Each of the two fingers on our robot's claw is a stack of four equal plates, spaced by blocks at the tip. I need that plate: eight a robot, 800 a year.

Datum: the finger's pivot, a 4 mm pin. y points forward, x away from the other finger, whose pivot is 24 mm off.

- Tip blocks: 8 × 13 mm, centred at (-3.8, 46.3), the long side forward but leaning 12 degrees toward the other finger. Two M3 screws pass through, 3.2 mm either side of the centre along that side. A rubber pad covers the inner face and must stand proud of the plates.
- Drive gear: lies on one outermost plate and is held by an M3 screw at (0, 7.5).

The claw takes round objects up to 40 mm and opens 30 degrees. Peak force at the pad is 43 N. Outdoor use; keep it light, as it hangs at the arm's end.

All eight are one flat shape, so they are laser-cut from 3 mm aluminium 6061, with only the 4.05 mm pivot hole reamed afterwards.

The plate bows outward between pivot and tip, with a hollow on the inner side. That leaves room for a round object behind the pads. At the tip the inner edge follows the block's face, leaning by the same 12 degrees, so only the rubber touches the load.

A slot 20 × 5 mm lightens the middle. It leaves at least 2.7 mm of metal on either side. The gear drives just one plate of a stack, so I check that one alone: 43 × 38.8 = 1,670 N mm at the gear screw's hole, on 66 mm³, gives about 25 MPa.

Round the pivot the edge has a 5.5 mm radius, 3.5 mm of metal outside the hole. The three M3 clearance holes are cut with the outline.

The model, in CadQuery:

```python
"""Finger plate."""

import math
import cadquery as cq


def polar(radius, angle, centre=(0, 0)):
    return (centre[0] + radius * math.cos(math.radians(angle)), centre[1] + radius * math.sin(math.radians(angle)))


def swung(point, pivot, angle):
    dx, dy = point[0] - pivot[0], point[1] - pivot[1]
    return polar(math.hypot(dx, dy), math.degrees(math.atan2(dy, dx)) + angle, pivot)


CLEARANCE = {2.5: 2.9, 3: 3.4, 4: 4.5, 5: 5.5, 6: 6.6}
PIVOT_HOLE = 4.05
FINGER_T = 3
FINGER_TIP = (-3.8, 46.3)
TOE_IN = 12
BLOCK_SCREWS = [(0, -3.2), (0, 3.2)]


def on_tip(x, y):
    return swung((FINGER_TIP[0] + x, FINGER_TIP[1] + y), FINGER_TIP, TOE_IN)


FINGER_PLATE = [(0, 0, 5.5), (7, 25, 5), (*on_tip(2, 5.5), 2.5), (*on_tip(-3, 6.5), 1), (*on_tip(-3, -5.5), 1), (-8, 27, -5)]
FINGER_SCREWS, FINGER_GEAR_SCREW, FINGER_WINDOW = [on_tip(*spot) for spot in BLOCK_SCREWS], (0, 7.5), ((3, 24), 20, 5, 85)


def wrap(circles):
    """The closed line that runs counter-clockwise round circles (x, y, radius), as a belt does."""
    normals = []
    for (ax, ay, ra), (bx, by, rb) in zip(circles, circles[1:] + circles[:1]):
        along, lean = math.atan2(by - ay, bx - ax), (ra - rb) / math.hypot(bx - ax, by - ay)
        normals.append(math.degrees(along - math.acos(lean)))
    x, y, radius = circles[-1]
    line = cq.Workplane("XY").moveTo(*polar(radius, normals[-1], (x, y)))
    for k, (x, y, radius) in enumerate(circles):
        before, after = normals[k - 1], normals[k]
        way = math.copysign(1, radius)
        turn = way * (way * (after - before) % 360)
        line = line.lineTo(*polar(radius, before, (x, y))).threePointArc(
            polar(radius, before + turn / 2, (x, y)), polar(radius, after, (x, y))
        )
    return line.close()


def make_finger_plate():
    at, length, width, angle = FINGER_WINDOW
    return (
        wrap(FINGER_PLATE)
        .extrude(FINGER_T)
        .faces(">Z")
        .workplane(origin=(0, 0, 0))
        .pushPoints([(0, 0)])
        .hole(PIVOT_HOLE)
        .pushPoints([*FINGER_SCREWS, FINGER_GEAR_SCREW])
        .hole(CLEARANCE[3])
        .pushPoints([at])
        .slot2D(length, width, angle)
        .cutBlind(-FINGER_T)
    )


result = make_finger_plate()
```
